On the rear lid of a patrol robot, a horn loudspeaker must stand clear of the lid's screws. Datum: midway between two M6 blind threads in the lid, which lie 160 apart across the robot.

- Horn: 1.9 kg; two M6 threads in its foot, 40 apart, centred 47 behind the datum and 21 to the left.
- The horn's axis is 71 above its foot.
- Its body drops below the foot's plane from 36 behind the foot's threads. The mouth reaches 17 below that plane.
- Keep 50 free between mouth and lid for a hex key.
- Shocks: 5 g.
- Outdoors; 50 a year.

The horn's threads lie behind the lid's and have to be higher, which is the outline of a Z: foot forward, upright web, shelf to the rear. One 3.04 sheet of S235, laser-cut and bent twice, makes it, and it is painted like the lid.

A height of 79 leaves 62 under the mouth. The shelf ends 23 behind the horn's screws, before the body drops past it. The 34 mm foot points forward, so its screws are reached from above, ahead of the horn.

At 5 g the horn pushes with 93 N, 150 above the lid: 14 N·m at the lower bend. The sheet is 219 wide, so its section modulus is 337 mm³ and the stress 41 MPa, far below yield. The screws, 160 apart, steady the horn against sideways rocking.

The part in FreeCAD (millimetres):

```python
"""Speaker stand. A Z of sheet. The origin lies on the lid, under the front face of its web, 65 to the right of the brief's datum and 22 behind it; +x points left, +y to the rear."""

import FreeCAD as App
import Part
from FreeCAD import Vector

SHEET = 3.04
CLEAR = {3: 3.4, 4: 4.5, 5: 5.5, 6: 6.6, 8: 9, 10: 11}  # clearance holes, ISO 273
DECK_Z = 438
SPEAKER_AT = (86, 588)
SPEAKER_ENTRY_Y = 315
SPEAKER_PITCH = 40
STAND_X, STAND_Y, STAND_TOP, STAND_FOOT, STAND_SHELF = (-45, 174), 290, 517, 34, 48
STAND_HOLES = [(x, STAND_Y - 22) for x in (-15, 145)]


def rounded(shape, radius, *corners):
    """Round the long edges that run along x through corners (y, z)."""
    middle = (STAND_X[0] + STAND_X[1]) / 2
    points = [Vector(middle, y, z) for y, z in corners]
    edges = [e for e in shape.Edges if any((e.CenterOfMass - p).Length < 0.001 for p in points)]
    return shape.makeFillet(radius, edges)


def holes(d, depth, points):
    """Holes that begin at points and run up along z."""
    return [Part.makeCylinder(d / 2, depth, Vector(*point)) for point in points]


high = STAND_TOP - DECK_Z
section = [
    (-STAND_FOOT, 0),
    (SHEET, 0),
    (SHEET, high - SHEET),
    (STAND_SHELF, high - SHEET),
    (STAND_SHELF, high),
    (0, high),
    (0, SHEET),
    (-STAND_FOOT, SHEET),
]
points = [Vector(STAND_X[0], y, z) for y, z in section]
profile = Part.Face(Part.makePolygon(points + points[:1]))
stand = profile.extrude(Vector(STAND_X[1] - STAND_X[0], 0, 0))
stand = rounded(stand, SHEET, (0, SHEET), (SHEET, high - SHEET))
stand = rounded(stand, 2 * SHEET, (SHEET, 0), (0, high))

foot_holes = holes(CLEAR[6], SHEET, [(x, y - STAND_Y, 0) for x, y in STAND_HOLES])
shelf_holes = holes(CLEAR[6], SHEET, [(SPEAKER_AT[0] + s * SPEAKER_PITCH / 2, SPEAKER_ENTRY_Y - STAND_Y, high - SHEET) for s in (-1, 1)])
stand = stand.cut(foot_holes + shelf_holes)

result = stand
Part.show(result)
```
